When a drive axle is pushed into its differential, this piece must latch it there unaided, and a sharp pull must free it again. It lives in a groove 1.5 mm wide and 21.1 mm across at the floor, near the tip of a splined stem that is 25.2 mm across on the tip side of the groove and 25.8 mm on the other. It has to pass through the side gear's 24 mm bore and then catch on the chamfer behind it, in oil, with 20,000 needed a year.

The piece must shrink below 24 mm and then grow again by itself, so I make it an open ring coiled from round spring wire and blackened. Round wire also rides over the gear's chamfers in both directions.

Wire of 1.4 mm fits the 1.5 mm groove. Pressed to the floor, the ring measures 21.1 + 2.8 = 23.9 mm and just passes the bore. Free, it is 25.6 mm outside, so it catches by 0.8 mm all round.

The gap is 40°. Closing brings the wire's centre line from 12.1 to 11.25 mm radius, and about 3 mm of gap is left. With a 20° gap the ends would butt before the ring was small enough. Closing bends the wire to about 0.7 × (1/11.25 − 1/12.1) × 206,000 = 900 MPa, which spring wire stands. The pull it holds depends on the gear's chamfer and has to be tried there.

The model, in CadQuery:

```python
"""Stem clip."""

import cadquery as cq

STEM_CLIP = (1.4, 12.1, 40)


def make_wire_ring(wire, radius, gap):
    return (
        cq.Workplane("XZ")
        .moveTo(radius, 0)
        .circle(wire / 2)
        .revolve(360 - gap, (0, 0, 0), (0, 1, 0))
        .rotate((0, 0, 0), (0, 0, 1), gap / 2)
    )


result = make_wire_ring(*STEM_CLIP)
```
